Four fittings are screwed to the outside of a thin plastic warning sphere, and each needs a piece behind the shell to spread its load. One design should serve all four.

The shell is ASA, 3 mm thick and 297 mm in inside radius, with a 9 mm hole for an M8 screw. Outside, each fitting or its washer covers 24 to 50 mm. Inside, your piece carries either the 13 mm head of an M8 x 20 screw or a flat aluminium tab, 26 mm wide. The M8 x 20 must still reach at least 10 mm past the shell.

Each point may be pulled outward with 200 N, and the screw is tightened to about 5 kN. The sphere hangs outdoors for years. That makes 20 pieces a year.

A screw head of 13 mm alone would press 5 kN onto about 70 mm² of ASA, or 70 MPa, and the plastic would creep away from it. A 50 mm disc has 1,900 mm² and brings that down to 2.6 MPa on average. The disc bends a little, so the shell takes more near the screw: spread at 45° through 6 mm, the head's load lands on a ring 25 mm across, 430 mm², at about 12 MPa. The disc also matches the largest fitting outside, so there the shell is gripped between equal faces. Under a 24 mm washer the shell's outer face has only 390 mm² and takes 13 MPa, which no disc inside can change. So the ASA will still creep a little over the years, and the screws will lose some of their 5 kN. The pull is only 200 N, but each screw needs thread locker or a lock nut, so that it can't turn as its tension fades. Liquid thread locker can crack ASA under load, so it goes sparingly into the fitting's thread, and none may touch the shell.

The side toward the shell is domed to the shell's 297 mm radius. Over 50 mm the dome falls only 1 mm, but a flat disc would touch at its rim alone and bend the shell when tightened. The other side is flat, for the screw head or the tab.

It is 6 mm thick in the middle and 5 at the rim. With the 3 mm shell, an M8 x 20 then reaches 11 mm past the outer face. The hole is 9 mm, the same as in the shell.

I turn it from 6061 bar: dome, face and hole are all round one axis, and the metal doesn't rust.

CAD program (build123d, mm):

```python
"""Backing disc."""

from typing import NamedTuple
from build123d import *

ZN = (0, 0, -1)
BELOW = (Align.CENTER, Align.CENTER, Align.MAX)
PITCH = {3: 0.5, 4: 0.7, 5: 0.8, 6: 1, 8: 1.25, 10: 1.5, 12: 1.75, 16: 2}  # ISO coarse
CLEAR = {3: 3.4, 4: 4.5, 5: 5.5, 6: 6.6, 8: 9}
SINK = 2.24  # head of ISO 10642, in diameters
SPHERE_R = 300
SHELL_T = 3
SHELL_INSIDE_R = SPHERE_R - SHELL_T
SEAT_D = 50
BACKING_T = 6


class Bore(NamedTuple):
    """A hole. kind: drill, ream, sink (countersunk), tap (through) or blind (tapped to depth)."""
    at: tuple
    along: tuple
    d: float
    depth: float
    kind: str = "drill"
    pitch: float = 0

    @property
    def lead(self):
        return self.pitch or PITCH[round(self.d)]


def drill(holes):
    for hole in holes:
        with Locations(Plane(hole.at, z_dir=-Vector(hole.along))):
            d = CLEAR[hole.d] if hole.kind == "sink" else hole.d
            Cylinder(d / 2, hole.depth, align=BELOW, mode=Mode.SUBTRACT)
            if hole.kind == "sink":
                Cone(0, SINK * hole.d / 2, SINK * hole.d / 2, align=BELOW, mode=Mode.SUBTRACT)
            if hole.kind == "blind":
                Cylinder((d - hole.lead) / 2, hole.depth + 2 * hole.lead, align=BELOW, mode=Mode.SUBTRACT)


d = SEAT_D
thick = BACKING_T
holes = [Bore((0, 0, SHELL_INSIDE_R), ZN, CLEAR[8], BACKING_T)]

with BuildPart() as part:
    with Locations((0, 0, SHELL_INSIDE_R)):
        Cylinder(d / 2, thick, align=BELOW)
    Sphere(SHELL_INSIDE_R, rotation=(90, 0, 0), mode=Mode.INTERSECT)
    drill(holes)

result = part.part
```
